Two upright cheeks form the cradle of an action camera on a racing quadcopter; that is 4,000 a year. Heights are from the deck's top, and x runs forward from the frame's centre, in mm. The deck is 1.5 thick, starts at x = 23, and has slots 11.8 long and 2.1 wide whose front ends lie at x = 39 and 63. Cross posts screw on with M3 at (26.3, 31.4) and (63.7, 8.3), and a slotted bracket clamps the cheek with M3 at (28.7, 7), allowing 0.9 of travel each way. The camera weighs up to 120 g, presses with 5.5 N, and must look up 25 to 35 degrees. A cord ties it down in front. Crashes throw it forward, and the cheek should come off without cutting or glue.

The cheek is loaded in its own plane, where 2 mm phenolic sheet is stiff, and routing it needs no mould. The seat is a right angle turned 30 degrees: about 33 mm of straight edge behind the camera and 23 mm below it.

Two hooks hold the cheek to the deck. They drop through the slots, and their toes slide forward under the deck. The ramp on each toe rises 1 in 8, shallow enough to lock by friction, and a crash that throws the camera forward pulls it tighter. If the deck is 0.1 mm thick or thin, the cheek stops 0.8 mm earlier or later, which the bracket's 0.9 mm allows. The neck of each hook is 4 mm wide.

The tall horn ends in a 3.3 mm radius round its post hole, so 1.7 mm of material surrounds the screw. A 2.5 mm hole near the front takes the cord.

CAD program (build123d, mm):

```python
"""Cheek. The action camera leans in the right-angled seat, 30 degrees nose up. Pushed forward, the hooks wedge the cheek down on the deck.
Drawn lying flat: x as on the frame, y up from the deck's top, z through the sheet."""

from math import radians, tan
from build123d import *

ROOF_T = 1.5
CHEEK_T = 2
M3_CLEAR = 3.2
RELIEF_R, TAB_LEAD_IN = 0.8, 0.4  # the router's radius in the seat's corner, and the round at a hook's tip
DECK_REAR = 23
SEAT_ANGLE = 30
SEAT_X = 46.2
SEAT_H = 3.5
CHEEK_FRONT = 68.5
HORN_R = 3.3
HORN_TIP = SEAT_H + (SEAT_X - DECK_REAR) / tan(radians(SEAT_ANGLE))
LIP_TIP = SEAT_H + (CHEEK_FRONT - SEAT_X) * tan(radians(SEAT_ANGLE))
HORN_POST = (DECK_REAR + HORN_R, HORN_TIP - HORN_R / tan(radians(SEAT_ANGLE / 2)))
LIP_POST = (63.7, 8.3)
ANCHOR_AT, CORD_HOLE_AT, CORD_HOLE_D = (28.7, 7), (59, 5), 2.5  # for the builder's camera strap, bolted by its eyelet at the rear and tied at the front
HOOK_XS = (39, 63)
HOOK_HEEL, HOOK_THROAT, HOOK_TOE, HOOK_H, HOOK_SLOPE, HOOK_R = 6.6, 2.6, 3, 4.2, 1 / 8, 0.55  # from HOOK_XS, where the hooks bear under the deck; a self-locking wedge


def outline(corners):
    """A flat shape from its corners (x, y, radius)."""
    with BuildSketch() as shape:
        Polygon(*[corner[:2] for corner in corners], align=None)
        for x, y, radius in corners:
            if radius:
                fillet(shape.vertices().sort_by_distance((x, y, 0))[0], radius)
    return shape.sketch


def hook(x):
    """Corners of a hook under the cheek. Its toe points forward, and its ramp meets the deck's underside at x."""
    ramp = lambda along: (x + along, -ROOF_T - along * HOOK_SLOPE)
    return [(x - HOOK_HEEL, 0, HOOK_R), (x - HOOK_HEEL, -HOOK_H, 2 * TAB_LEAD_IN), (x + HOOK_TOE, -HOOK_H, 2 * TAB_LEAD_IN),
            (*ramp(HOOK_TOE), TAB_LEAD_IN), (*ramp(-HOOK_THROAT), HOOK_R), (x - HOOK_THROAT, 0, HOOK_R)]


hooks = [corner for x in HOOK_XS for corner in hook(x)]
with BuildPart() as cheek:
    extrude(outline([(DECK_REAR, 0, 0.5), *hooks, (CHEEK_FRONT, 0, 0.5), (CHEEK_FRONT, LIP_TIP, 1), (SEAT_X, SEAT_H, RELIEF_R),
                     (DECK_REAR, HORN_TIP, HORN_R)]), CHEEK_T, dir=(0, 0, 1))
    with Locations(HORN_POST, LIP_POST, ANCHOR_AT):
        Hole(M3_CLEAR / 2)
    with Locations(CORD_HOLE_AT):
        Hole(CORD_HOLE_D / 2)

result = cheek.part
```
